A 70 kg air circuit breaker stands on this deck in a dry indoor switchboard; it has four M10 threads in its base, 340 mm apart across and 70 and 270 mm behind the frame's face, and 38 kg of it is drawn 330 mm forward for service. The deck lies between side sheets 717 mm apart, with M5 threads in the frame 90 and 230 mm deep and 20 mm below its upper face, and runs from the frame's face, where the doors shut, to a partition at 335 mm, which offers two ledges 180 mm either side of the middle and 40 mm down. An earth bar, 50.8 x 3 mm, stands flat on the left sheet 305 mm deep, cables need an opening of 130 x 188 mm centred 277 mm right of the middle and 176 mm deep, and we build 400 decks a year.

Weight on a wide span decides the shape. Two loads of 343 N, 188 mm from the ends, would make a flat sheet of 2.28 mm sag some 50 mm, as its second moment is only 335 x 2.28³ / 12 = 331 mm⁴. So all four edges are folded down. At 400 a year, laser-cut and folded galvanised sheet needs no dies.

The front flange is the deepest, 55 mm, because the drawn-out breaker hangs ahead of it. The rear lip is 40 mm and stands on the partition's ledges. The side flanges are 32 mm deep and take two M5 screws each. They measure 716 mm over their outer faces, as 717 mm would fill the whole room between the side sheets and leave no play for errors of folding or of the frame. That leaves 0.5 mm on each side, and the screws draw the flanges to the sheets.

The side flanges end at 260 mm, before the earth bar begins, and behind them the plate stops 5 mm short of the side sheets, which clears the bar's 3 mm. Four 11 mm holes let the M10 bolts in from below.

The part in build123d (millimetres):

```python
"""Breaker deck. x runs to the right from a point 400 mm left of the deck's middle, y from the frame's face to the rear, z up from the deck's upper face."""

import math
from build123d import *

WIDTH = 800
MIDDLE = WIDTH / 2
PANEL_T = 1.52
FRAME_T = 2.28
SCREW_HOLE = 5.5
POST_W = 40
POST_D = 50
RAIL_H = 40
INNER_L, INNER_R = POST_W + PANEL_T, WIDTH - POST_W - PANEL_T
DECK_PLAY = 0.48  # between each side flange and its side sheet, for errors of folding and of the frame
DECK_L, DECK_R = INNER_L + DECK_PLAY, INNER_R - DECK_PLAY  # outer faces of the side flanges
BREAKER_BACK = 335
DECK_SCREW_YS, DECK_FLANGE, DECK_FLANGE_YS, DECK_INSET = (90, 230), 32, (POST_D + 2, 260), 2 * FRAME_T
DECK_REAR_LIP = 40
CABLE_OPENING = (677, 176, 130, 188)  # x, y, width, depth
ACB_BOLTS = [(x, y) for x in (-170, 170) for y in (70, 270)]
ADD, CUT = Mode.ADD, Mode.SUBTRACT
WAYS = {"X": (1, 0, 0), "Y": (0, 1, 0), "Z": (0, 0, 1)}


def plane(axis, at):
    return {"X": Plane.YZ.offset(at), "Y": Plane.XZ.offset(-at), "Z": Plane.XY.offset(at)}[axis]


def prism(sketch, axis, start, end, mode=ADD, draft=0):
    """Extrudes a sketch along an axis; with draft it narrows toward the end."""
    way = Vector(WAYS[axis]) * math.copysign(1, end - start)
    faces = [face if face.normal_at().dot(way) > 0 else -face for face in (plane(axis, start) * sketch).faces()]
    extrude(faces, amount=abs(end - start), dir=way, taper=draft, mode=mode)


def pattern(sketch, points):
    return Sketch([Pos(*point) * sketch.face() for point in points])


def circles(d, points=((0, 0),)):
    with BuildSketch() as sketch:
        Circle(d / 2)
    return pattern(sketch, points)


def rectangles(w, h, points=((0, 0),), r=0):
    with BuildSketch() as sketch:
        RectangleRounded(w, h, r) if r else Rectangle(w, h)
    return pattern(sketch, points)


def folded(points, t, radius=None):
    """The section of a folded sheet: one face follows the points, the metal lies to their left; the inside radius is one thickness unless given."""
    radius, corners = radius or t, [Vector(*p) for p in points]
    ways = [(b - a).normalized() for a, b in zip(corners, corners[1:])]
    lefts = [Vector(-way.Y, way.X) for way in ways]
    with BuildSketch() as sketch:
        with BuildLine():
            for side in (0, t):
                last = corners[0] + lefts[0] * side
                for corner, before, after, left, next_left in zip(corners[1:], ways, ways[1:], lefts, lefts[1:]):
                    turn = math.atan2(before.cross(after).Z, before.dot(after))
                    reach = radius + t if turn > 0 else -radius
                    centre = corner - before * (reach * math.tan(turn / 2)) + left * reach
                    arc = [centre - n * (reach - side) for n in (left, (left + next_left).normalized(), next_left)]
                    if (arc[0] - last).length > 1e-6:
                        Line(last, arc[0])
                    ThreePointArc(*arc)
                    last = arc[2]
                Line(last, corners[-1] + lefts[-1] * side)
            for k in (0, -1):
                Line(corners[k], corners[k] + lefts[k] * t)
        make_face()
    return sketch.sketch


def holes(d, points, axis, start, end):
    prism(circles(d, points), axis, start, end, CUT)


def deck(t, section):
    """A level plate of that (y, z) section, with two flanges folded down; the vertical earth bar passes behind the left one."""
    prism(folded(section, t), "X", DECK_L + DECK_INSET, DECK_R - DECK_INSET)
    prism(folded([(DECK_R, -DECK_FLANGE), (DECK_R, 0), (DECK_L, 0), (DECK_L, -DECK_FLANGE)], t), "Y", *DECK_FLANGE_YS)
    holes(SCREW_HOLE, [(y, -RAIL_H / 2) for y in DECK_SCREW_YS], "X", DECK_L, DECK_R)


def cable_opening(t):
    prism(rectangles(*CABLE_OPENING[2:], [CABLE_OPENING[:2]], r=12), "Z", -t, 0, CUT)


with BuildPart() as plate:
    deck(FRAME_T, [(BREAKER_BACK, -DECK_REAR_LIP), (BREAKER_BACK, 0), (0, 0), (0, -55)])
    holes(11, [(MIDDLE + x, y) for x, y in ACB_BOLTS], "Z", -FRAME_T, 0)
    cable_opening(FRAME_T)

result = plate.part
```
